Front half of a model airboat's propeller hub: it clamps three blade rods against a base. Datum: the shaft axis and the plane of the rods.
- Rods: 2.5 mm bamboo, 120 degrees apart, each passing 5 mm beside the axis and starting 4 mm past its nearest point.
- Base: its face is 0.5 mm behind the plane, 16 mm across, with half-round grooves for the rods at six places. From it rises a hexagonal post, 7 mm across flats, to 5.4 mm ahead. The post must stop the cover from turning.
- Screw: 3.5 × 16 mm, head 6.6 mm across, into a hole in the post that ends 9 mm behind the plane.
- Each rod is pulled outward with 3 N in running and must not creep or twist.
- Easing the screw by half a turn must free the rods, so that pupils can reset the blades.
- 20,000 a year.

All the screw's force should go into the rods, so nothing else may touch first. The cover's face stays 1 mm from the base. Its hexagonal socket, 7.3 mm across flats, slides over the post with 0.3 mm of play and ends 0.8 mm above it.

Six notches match the base's grooves, each 0.04 mm tighter in radius than the rod. Two pointed ridges across every notch, 0.25 mm high, bite into the bamboo and hold it against the 3 N pull. Half a turn of the screw lifts them clear.

The rim is 17 mm across and steps down to a 12 mm boss. Its roof is 1.8 mm thick under the screw head and has a 3.8 mm clearance hole. The head bears 8 mm ahead of the plane, which leaves the screw's tip 1 mm short of the hole's floor. PP moulds this in two plates, parted at the flange's rear edge, with notches and socket on one side.

The model, in CadQuery:

```python
"""Hub cover. It slips over the post and stops on the sticks, so that the screw pinches them; half a turn back frees them."""

import math
import cadquery as cq


def slope(degrees):
    return math.tan(math.radians(degrees))


DRAFT = 0.5
CRUSH_FLANK = 50
HUB_D = 17
SEAT_RING_D, SEATS, CLAMP_GAP = 16, 6, 1
POST_FLATS = 7
POST_PLAY = 0.3
RELIEF_FLATS = 9.2
COVER_STEP, COVER_RIM, COVER_BOSS_D, COVER_TOP, COVER_ROOF = 1.5, 3.5, 12, 8, 1.8
SCREW_CLEAR = 3.8
STICK_D = 2.5
STICK_OFFSET = 5
STICK_IN = 4
STICK_PINCH = 0.04  # what seat and notch each press into the stick
RIDGE_PLACES, RIDGE_HEIGHT = (-0.6, 4.6), 0.25


def stick_seats(ridge_places=()):
    """Six grooves, each along one flat of the post, with a shoulder for the stick's end."""
    r, foot = STICK_D / 2 - STICK_PINCH, RIDGE_HEIGHT * slope(CRUSH_FLANK)
    ridges = [corner for y in ridge_places for corner in ((r, y - foot), (r - RIDGE_HEIGHT, y), (r, y + foot))]
    groove = (
        cq.Workplane("XY")
        .polyline([(0, -STICK_IN), (r, -STICK_IN), *ridges, (r, HUB_D - STICK_IN), (0, HUB_D - STICK_IN)])
        .close()
        .revolve(360, (0, 0), (0, 1))
        .translate((-STICK_OFFSET, 0, 0))
    )
    seats = groove
    for i in range(1, SEATS):
        seats = seats.union(groove.rotate((0, 0, 0), (0, 0, 1), i * 360 / SEATS))
    return seats


def hexagon(flats):
    """Corners of a hexagon with a flat on +x."""
    r = flats / 2 / math.cos(math.pi / SEATS)
    angles = [math.pi * (2 * i + 1) / SEATS for i in range(SEATS)]
    return [(r * math.cos(a), r * math.sin(a)) for a in angles]


seats, face = stick_seats(RIDGE_PLACES), CLAMP_GAP / 2

part = (
    cq.Workplane("XZ")
    .polyline([
        (0, face),
        (SEAT_RING_D / 2 - (COVER_STEP - face) * slope(4 * DRAFT), face),
        (SEAT_RING_D / 2, COVER_STEP),
        (HUB_D / 2, COVER_STEP),
        (HUB_D / 2 - (COVER_RIM - COVER_STEP) * slope(2 * DRAFT), COVER_RIM),
        (COVER_BOSS_D / 2, COVER_RIM),
        (COVER_BOSS_D / 2 - (COVER_TOP - COVER_RIM) * slope(4 * DRAFT), COVER_TOP),
        (0, COVER_TOP),
    ])
    .close()
    .revolve(360, (0, 0), (0, 1))
    .edges("%CIRCLE")
    .filter(lambda e: e.Center().z > COVER_RIM - 0.01)
    .fillet(0.7)
)

relief = (
    cq.Workplane("XY", origin=(0, 0, face))
    .polyline(hexagon(RELIEF_FLATS))
    .close()
    .extrude(STICK_D / 2, taper=10)
)
socket = (
    cq.Workplane("XY", origin=(0, 0, face))
    .polyline(hexagon(POST_FLATS + POST_PLAY))
    .close()
    .extrude(COVER_TOP - COVER_ROOF - face, taper=DRAFT)
)
screw_hole = cq.Workplane("XY").circle(SCREW_CLEAR / 2).extrude(COVER_TOP + 1)

result = part.cut(relief).cut(socket).cut(seats).cut(screw_hole)
```
